Two vacuum lines pass the side wall of an equipment bay. Each must reach a hose coupler and a warning switch there. The two must never connect. Datum: midway between the couplers, on the inner face of a 3 mm wall.

- Couplers screw in from outside through the wall, 40 mm apart. Their G1/4 studs are 9 mm long, wall included.
- Switches: G1/4 studs 9 mm long, bodies 26 mm across, pointing straight away from the wall.
- Line fittings: G1/8 studs 6 mm long, on one side, each in line with its coupler. Their axes lie 19 mm from the wall, and their seats 22 mm from the couplers' axes.
- The bay is 70 mm wide in the direction of the couplers' spacing.
- Vacuum up to 0.85 bar; damp air.
- 120 a year.

One block with drilled passages replaces two sets of tees. It is sawn from 35 mm square 6061-T6 bar, 60 mm long, then drilled and tapped in a jig. The bare alloy stands damp air.

Each line has a 6 mm bore straight through, from coupler to switch, and a 5 mm bore that meets it from the side. The pairs stay 40 mm apart and never cross. Outside the G1/4 threads 3.4 mm of metal remains.

The thickness follows from the switch. Its thread and drill point take 13 mm from the back, down to 22 mm from the wall, and the side bore ends at 21.5 mm.

The coupler threads are 8 mm deep for the 6 mm of stud that passes the wall. Tightening the couplers clamps the block to the wall, so it needs no screws of its own. It does not make the joint tight: the couplers seat on the wall's outer face, and there is no seal between wall and block. With dry threads, air would leak in there and along them into both lines. So the 6 mm of each coupler's stud that enters the block is coated with anaerobic sealant for parallel pipe threads, all but the first turn. The couplers' nickel plate and the block's aluminium are slow to start the cure, so the sealant is a grade for passive metals. It cures before the lines are put under vacuum.

The part in FreeCAD (millimetres):

```python
"""Sensor manifold."""

import FreeCAD as App
import Part
from FreeCAD import Vector

CORE = {3: 2.5, 4: 3.3, 5: 4.2, 6: 5, 8: 6.8, 10: 8.5, 12: 10.2, 9.73: 8.8, 13.16: 11.8}  # tap drills
PITCH = {3: 0.5, 4: 0.7, 5: 0.8, 6: 1, 8: 1.25, 10: 1.5, 12: 1.75, 9.73: 0.907, 13.16: 1.337}
G18, G14 = 9.73, 13.16  # pipe threads G1/8 and G1/4, ISO 228
COUPLER_OFF = 20
MANIFOLD_IN = 22
MANIFOLD_OUT = 13
MANIFOLD_D = 60
MANIFOLD_PORT = 19
SENSOR_MANIFOLD_X = 35
UP = Vector(0, 0, 1)
DOWN = Vector(0, -1, 0)
IN = Vector(0, 0, -1)


def holes(places, d, depth, facing=UP):
    """Holes that go down from each place, into the face that looks along facing."""
    return [Part.makeCylinder(d / 2, depth, Vector(*place), -facing) for place in places]


def tapped(places, d, depth, facing=UP):
    """Blind threads, drilled one and a half pitches deeper than they are tapped."""
    return holes(places, d, depth, facing) + holes(places, CORE[d], depth + 1.5 * PITCH[d], facing)


PORT_THREAD = 8
MANIFOLD_BORE, MANIFOLD_DROP, SENSOR_THREAD = 6, 5, 11
thickness = SENSOR_MANIFOLD_X
back_ports = True

block = Part.makeBox(MANIFOLD_D, MANIFOLD_IN + MANIFOLD_OUT, thickness,
                     Vector(-MANIFOLD_D / 2, -MANIFOLD_IN, -thickness))
cuts = []
for x in (COUPLER_OFF, -COUPLER_OFF):
    cuts += tapped([(x, 0, 0)], G14, PORT_THREAD)  # the coupler goes in with anaerobic thread sealant
    if back_ports:
        cuts += tapped([(x, 0, -thickness)], G14, SENSOR_THREAD, IN)
    cuts += holes([(x, 0, 0)], MANIFOLD_BORE, thickness if back_ports else MANIFOLD_PORT + 3)
    cuts += tapped([(x, -MANIFOLD_IN, -MANIFOLD_PORT)], G18, PORT_THREAD, DOWN)
    cuts += holes([(x, -MANIFOLD_IN, -MANIFOLD_PORT)], MANIFOLD_DROP, MANIFOLD_IN, DOWN)

for hole in cuts:
    block = block.cut(hole)

result = block.removeSplitter()
Part.show(result)
```
